A 20 mm pivot pin must neither creep out of its lug nor turn in it. Please design what locks it.

The pin lies level and stands 10 mm out of the lug's outer face. Across its top it has a flat-bottomed slot, 4.4 mm wide and 4 deep, so the slot's floor is 6 mm above the pin's axis. The slot begins 0.2 inside the lug's face. The lug is steel, 6 mm thick. It has two M5 threads, 26 mm apart and evenly either side of the pin, 16.1 mm above its axis. The lug's top is 30 mm above the axis.

When the robot turns on the spot, tyre scrub can push about 400 N along the pin. Fitters must be able to free the pin with a hex key. Quantity: 120 a year, two per robot.

A small flat plate dropped into the slot stops both movements at once: the slot's sides hold the pin endwise, and its floor cannot turn past the plate's straight edge.

The plate is 4 mm thick in a 4.4 slot, lying flat on the lug with 0.2 of play on each side. It is 20 mm high with its holes on the middle line, so the lower edge is 6.1 above the pin's axis, 0.1 off the slot's floor. At 44 mm long it leaves 9 mm from each hole's centre to the end. The holes are 5.5 for M5, and an M5 x 10 then uses the lug's full 6 mm.

S235 is ample, since 400 N bears on a slot side 16 mm wide and up to 4 high. The piece is laser-cut, tumbled and zinc-plated, with no bending or machining.

The part in build123d (millimetres):

```python
"""Keeper. Its back, which lies on the lug, is z = 0, and y points up; the origin is midway between the screws, 16.1 above the pin's axis."""

from build123d import *

SIDES = (-1, 1)
CLEAR = {3: 3.4, 4: 4.5, 5: 5.5, 6: 6.6, 8: 9}
KEEPER = (44, 20, 4)
KEEPER_SCREW = 13
LOW = (Align.CENTER, Align.CENTER, Align.MIN)


def outline(points):
    """A polygon; a third number rounds that corner."""
    with BuildSketch() as sketch:
        Polygon(*[p[:2] for p in points], align=None)
        for x, y, radius in (p for p in points if len(p) == 3):
            fillet(sketch.vertices().sort_by_distance((x, y, 0))[0], radius)
    face = sketch.sketch.face()
    return face if face.normal_at().Z > 0 else -face


def holes(points, d, depth, plane=Plane.XY):
    """Holes from the plane, along its normal."""
    with Locations([plane * Pos(*p) for p in points]):
        Cylinder(d / 2, depth, align=LOW, mode=Mode.SUBTRACT)


def rounded(size, radius, at=(0, 0)):
    w, h = size[0] / 2, size[1] / 2
    return outline([(at[0] + a * w, at[1] + b * h, radius) for a, b in ((-1, -1), (1, -1), (1, 1), (-1, 1))])


with BuildPart() as part:
    extrude(rounded(KEEPER, 3), KEEPER[2])
    holes([(s * KEEPER_SCREW, 0) for s in SIDES], CLEAR[5], KEEPER[2])

result = part.part
```
